This wheel drives a motorcycle's rear chain from the gearbox, at 22 teeth on a 530 chain: pitch 15.875, rollers 10.16, and 9.5 mm between the inner plates. It slides onto a shaft with 32 spline teeth of module 1.25, 42.5 mm over their tips and 8 mm long, against a 50 mm spacer, which holds its back 3 mm clear of the gearbox's oil seal. An M36 nut, 46 mm across flats, holds it over a lock washer whose two opposite tabs, each 5 mm wide, bend inward about 30 mm from the axis. Torque peaks at 390 N m, a chain pull of 7 kN, in rain and grit. Workshops must be able to pull it off the spline. Yearly need: 400.

Grit and a 7 kN pull call for hard teeth on a tough body, so the sprocket is 42CrMo4, turned, milled and broached, with induction-hardened teeth.

Its pitch diameter is 15.875 / sin(180/22) = 111.55 mm. The plate is 8.7 mm thick, which enters the 9.5 mm chain with 0.4 mm a side, and the rims are bevelled 1.6 mm on both faces to guide the chain on. That thickness is also 0.7 mm more than the spline's length, so the nut bears on the sprocket and not on the spline's end.

The spline carries the torque easily: 390 N m at 20 mm is 19.5 kN over 32 teeth of 8 x 2 mm, or about 38 MPa. Four holes lie 30 mm from the axis. Two opposite ones, plain and 6.6 mm wide, take the lock washer's tabs. The other two are drilled 6.8 mm and tapped M8 right through for a puller's screws. Plain holes would give a puller nothing to hold, as the 3 mm behind the sprocket has no room for a nut or a bolt's head. The screws must stop short of the seal, which lies 8.7 + 3 = 11.7 mm behind the sprocket's outer face, so they may go in 10 mm at most.

The model, in FreeCAD:

```python
"""Sprocket."""

from math import cos, degrees, pi, radians, sin
import FreeCAD as App
import Part
from FreeCAD import Vector


def polar(r, angle, centre=Vector(0, 0, 0)):
    return centre + Vector(r * cos(radians(angle)), r * sin(radians(angle)), 0)


def prism(points, height):
    return Part.Face(Part.makePolygon(points + points[:1])).extrude(Vector(0, 0, height))


SPROCKET_SPLINE = (1.25, 32, 0)


def tip_d(gear):
    return gear[0] * (gear[1] + 2 + 2 * gear[2])


def spline_bore(gear, d):
    """Corners of the broached spline that slides on this one."""
    module, teeth, _ = gear
    flank = [(module * (teeth / 2 - 0.6), 1.93 * module), (d / 2 + 0.1, pi * module / 2 * d / (module * teeth) - (d - module * teeth) * 0.4 + 0.12)]
    return [polar(r, 360 * k / teeth + side * degrees(w / 2 / r)) for k in range(teeth) for side in (-1, 1) for r, w in flank[::-side]]


SPROCKET_HOLE = spline_bore(SPROCKET_SPLINE, tip_d(SPROCKET_SPLINE))
SPROCKET_T, SPROCKET_TEETH, CHAIN_PITCH, CHAIN_ROLLER = 8.7, 22, 15.875, 10.16  # 530 chain
SPROCKET_R = CHAIN_PITCH / 2 / sin(pi / SPROCKET_TEETH)
# Turned profile (diameter, z), with a chamfered bore
SPROCKET = [
    (106, 0), (119, 1.6), (119, SPROCKET_T - 1.6), (106, SPROCKET_T),
    (39, SPROCKET_T), (38, SPROCKET_T - 0.5), (38, 0.5), (39, 0),
]
PULLER_R = 30


def sprocket_gap():
    """One roller's seat and the flanks that the chain swings along."""
    seat, roller, flank = CHAIN_ROLLER / 2 + 0.08, Vector(SPROCKET_R, 0, 0), 20
    below = polar(seat + flank, -118, roller)
    above = polar(seat + flank, 118, roller)
    start, end = polar(seat, 118, roller), polar(seat, -118, roller)
    outer_below, outer_above = polar(flank, 38, below), polar(flank, -38, above)
    outline = [
        Part.Arc(start, polar(seat, 180, roller), end),
        Part.Arc(end, polar(flank, 50, below), outer_below),
        Part.LineSegment(outer_below, outer_above),
        Part.Arc(outer_above, polar(flank, -50, above), start),
    ]
    wire = Part.Wire([curve.toShape() for curve in outline])
    return Part.Face(wire).extrude(Vector(0, 0, SPROCKET_T))


profile = [Vector(d / 2, 0, z) for d, z in SPROCKET]
sprocket = Part.Face(Part.makePolygon(profile + profile[:1])).revolve(Vector(0, 0, 0), Vector(0, 0, 1), 360)

gap = sprocket_gap()
for k in range(SPROCKET_TEETH):
    sprocket = sprocket.cut(gap.rotated(Vector(0, 0, 0), Vector(0, 0, 1), 360 * k / SPROCKET_TEETH))

sprocket = sprocket.cut(prism(SPROCKET_HOLE, SPROCKET_T))

# Plain holes for the lock washer's tabs
for angle in (90, 270):
    sprocket = sprocket.cut(Part.makeCylinder(6.6 / 2, SPROCKET_T, polar(PULLER_R, angle)))

# Drilled for M8 and tapped right through, for a puller's screws
for angle in (0, 180):
    sprocket = sprocket.cut(Part.makeCylinder(6.8 / 2, SPROCKET_T, polar(PULLER_R, angle)))

result = sprocket
Part.show(result)
```
